Inside a robot's wrist, two parallel shafts 94 mm apart must turn at the same speed, in opposite directions, and one of these gears sits on each. Each shaft offers a hexagon 13 mm across flats, 0.03 mm under size, and 16 mm between a 21 mm spacer and a circlip groove. The casing leaves a round space of 104 mm about each shaft. Torque reaches 30 N m in starts and reverses at every bag, at up to 2,170 rpm, in grease. One shaft also circles the other when the wrist tilts. That makes 1,200 gears a year.

Equal speed means two equal gears of 94 mm pitch diameter. Module 2 gives 47 whole teeth; modules 1.5 and 2.5 don't divide 94 evenly. The tips reach 98 mm, 3 mm clear of the casing all round.

In starts the teeth carry 30 / 0.047 = 640 N over a 16 mm face. That is a light load, but it reverses at every bag, so the gear is hobbed from 16MnCr5, carburised and ground.

It is a plain disc without a hub, because the spacer and the circlip hold it on both sides. Its broached bore is a 13 mm hexagon: six flats share the torque in both directions, with only the shaft's 0.03 mm of play. Hardening can move the flats by as much as that, so they are sized after it, by hard broaching or wire erosion, and must pass a 13 mm go gauge.

The model, in CadQuery:

```python
"""Cheek gear."""

import math
import cadquery as cq

WRIST_MODULE, CHEEK_TEETH = 2, 47
BACKLASH, BROACH_STOCK = 0.15, 0.2
J5_HEX = 13
WIDTH = 16
LEAD = 1


def spaced(count, first=0.0):
    return [first + 360 * k / count for k in range(count)]


def polar(r, angle):
    return r * math.cos(math.radians(angle)), r * math.sin(math.radians(angle))


def involute_teeth(module, teeth):
    """20 degree teeth, 2.25 modules deep, the first on +x."""
    r = module * teeth / 2
    base, root, top = r * math.cos(math.radians(20)), r - 1.25 * module, r + module

    def unrolled(radius):
        a = math.acos(base / max(radius, base))
        return math.tan(a) - a

    def flank(middle, side, radius):
        return polar(radius, middle + side * math.degrees((math.pi * module / 2 - BACKLASH) / (2 * r) + unrolled(r) - unrolled(radius)))

    radii = [root + (top - root) * (k / 4) ** 1.5 for k in range(5)]
    outline = cq.Workplane("XY").moveTo(*flank(0, -1, root))
    for middle in spaced(teeth):
        outline = (
            outline
            .spline([flank(middle, -1, q) for q in radii[1:]], includeCurrent=True)
            .threePointArc(polar(top, middle), flank(middle, 1, top))
            .spline([flank(middle, 1, q) for q in radii[-2::-1]], includeCurrent=True)
            .threePointArc(polar(root, middle + 180 / teeth), flank(middle + 360 / teeth, -1, root))
        )
    return outline.close()


# the bore before broaching, with its mouths chamfered
bore_r = (J5_HEX - BROACH_STOCK) / 2
bore = (
    cq.Workplane("XZ")
    .polyline([
        (0, 0),
        (bore_r + LEAD, 0),
        (bore_r, LEAD),
        (bore_r, WIDTH - LEAD),
        (bore_r + LEAD, WIDTH),
        (0, WIDTH),
    ])
    .close()
    .revolve(360, (0, 0), (0, 1))
)

socket = (
    cq.Workplane("XY", origin=(0, 0, -1))
    .polygon(6, 2 * J5_HEX / math.sqrt(3))
    .extrude(WIDTH + 2)
)

result = involute_teeth(WRIST_MODULE, CHEEK_TEETH).extrude(WIDTH).cut(bore).cut(socket)
```
